We need 4,200 corner gussets a year, 28 for each camera gantry. Most of them hold two 40 mm wide profiles at a right angle. Both have a slot 10 along the middle of the face that the gusset lies on.

Four of the 28 serve as the gantry's feet, and they alone hold it down. There one leg lies on an upright's inner face, 380 mm from the station's middle. The other lies on the loader's rail, whose slot 10 runs 335 mm from the middle. Boats pass 80 mm from the upright's face, so the foot must stay well short of that.

The worst load is a fitter's 150 N push at the top of the frame, 1,380 mm up. With the feet 290 mm apart it lifts each foot on one side with 150 x 1,380 / 290 / 2 = 357 N. The frame carries cameras, so its corners must stay square.

At 4,200 a year, one section that is the same all along its width pays for an extrusion die. Each gusset is then a 32 mm slice of 6063-T6, drilled through both legs in a jig, deburred and anodised.

The feet fix the hole. From the upright's face at 380 mm to the rail's slot at 335 is 45 mm, so both legs have a Ø9 hole for an M8 screw 45 mm from the corner. Legs of 60 mm carry it and leave 20 mm to the boat.

A diagonal web about 5 mm thick closes the corner into a triangle. Legs alone would open by bending. The web meets each leg 35 mm out, and the leg's tip starts to taper at 54 mm. Between them a 16 mm washer, from 37 to 53 mm, lies flat on 8 mm of metal.

Under the 357 N lift I estimate 120 MPa in a foot, against a yield of 170. That is still to be tested.

The part in FreeCAD (millimetres):

```python
"""Gusset."""

import FreeCAD as App
import Part
from FreeCAD import Vector

CELL_R = 1
GUSSET_LEG, GUSSET_W, GUSSET_T, GUSSET_HOLE = 60, 32, 8, 45
GUSSET_WEB, GUSSET_WALL, GUSSET_VOID, GUSSET_TIP, GUSSET_TAPER, GUSSET_HEEL = 35, 5, 31, 4, 6, 1
CLEAR = {3: 3.4, 4: 4.5, 5: 5.5, 6: 6.6, 8: 9}


def prism(points):
    corners = [Vector(x, y, -GUSSET_W / 2) for x, y in points]
    return Part.Face(Part.makePolygon(corners + corners[:1])).extrude(Vector(0, 0, GUSSET_W))


leg = [(GUSSET_LEG, 0), (GUSSET_LEG, GUSSET_TIP), (GUSSET_LEG - GUSSET_TAPER, GUSSET_T), (GUSSET_WEB, GUSSET_T)]
void = prism([(GUSSET_WALL, GUSSET_WALL), (GUSSET_VOID, GUSSET_WALL), (GUSSET_WALL, GUSSET_VOID)])
void = void.makeFillet(CELL_R, [e for e in void.Edges if e.BoundBox.ZLength > GUSSET_W / 2])

part = prism([(0, GUSSET_HEEL), (GUSSET_HEEL, 0)] + leg + [(y, x) for x, y in reversed(leg)])
part = part.cut(void)
for position, direction in (
    (Vector(GUSSET_HOLE, -GUSSET_T, 0), Vector(0, 1, 0)),
    (Vector(-GUSSET_T, GUSSET_HOLE, 0), Vector(1, 0, 0)),
):
    part = part.cut(Part.makeCylinder(CLEAR[8] / 2, 3 * GUSSET_T, position, direction))

result = part
Part.show(result)
```
